Four equal rails make the frame of a HEPA filter, 364 mm square outside. Please design the rail. Heights are from its underside, which stands on a screen.

A pleated paper pack, 358 mm square and 34 mm high, must hang 6 mm above the underside. Its edges are sealed in resin, run in while the rail lies as a trough; this takes a slit of 2 mm between pack and rail. The corners are joined by flat L-shaped keys, 12.5 x 3 mm in section with 35 mm legs, which are crimped.

On top lies a foam gasket 12 mm wide, flush with the outside. It is 8 mm thick and has to be squeezed to 5 mm by a sealing face at 48.2 mm, which loads it with 0.6 N/mm. Leave at least 330 mm square clear for the air. The rail touches filtered air and must not shed. 8,000 a year.

The height is fixed by the seal: 48.2 − 5 = 43.2 mm. One extruded section in 6063-T6 can hold pack, resin and keys, and 8,000 lengths a year pay for its die. It stays bare, so there is no coating to shed.

At the bottom is a closed foot. Its hollow of 12.6 x 3.1 mm takes the key with 0.1 mm to spare, and with 1.2 mm walls this makes the rail 15 mm wide and the foot 5.5 mm high. The frame's clear opening is then 334 mm.

Above it is an open channel 36.5 mm high: 0.5 mm under the pack, the 34 mm pack, and a 2 mm slit for the resin. The top lip, 1.2 mm thick, carries the gasket. Inward of the back wall 10.8 mm of gasket loads it: 0.54 N/mm × 5.4 mm / 0.24 mm² = 12 MPa, so it stays flat.

The ends are sawn at 45°, which also closes the trough while the resin is poured.

The model, in OpenSCAD:

```openscad
// Filter rail. A channel along x, its back on y = 0, mitred at both ends. Its hollow foot takes the keys and keeps the pleats off the screen.

$fn = 96;

SEAT = 50;
SHEET = 1;
FILTER = 364;
RAIL_W = 15;
RAIL_T = 1.2;
RAIL_FOOT = 5.5;
GASKET_GAP = 5;
SCREEN_T = 0.8;
FILTER_Z = SHEET + SCREEN_T;
FILTER_H = SEAT - GASKET_GAP - FILTER_Z;
CHANNEL_H = FILTER_H - RAIL_FOOT - RAIL_T;

module rail() {
    difference() {
        linear_extrude(FILTER_H)
            polygon([
                [-FILTER / 2, 0],
                [FILTER / 2, 0],
                [FILTER / 2 - RAIL_W, RAIL_W],
                [-FILTER / 2 + RAIL_W, RAIL_W]
            ]);
        translate([-FILTER / 2, RAIL_T, RAIL_FOOT])
            cube([FILTER, RAIL_W, CHANNEL_H]);
        translate([-FILTER / 2, RAIL_T, RAIL_T])
            cube([FILTER, RAIL_W - 2 * RAIL_T, RAIL_FOOT - 2 * RAIL_T]);
    }
}

rail();
```
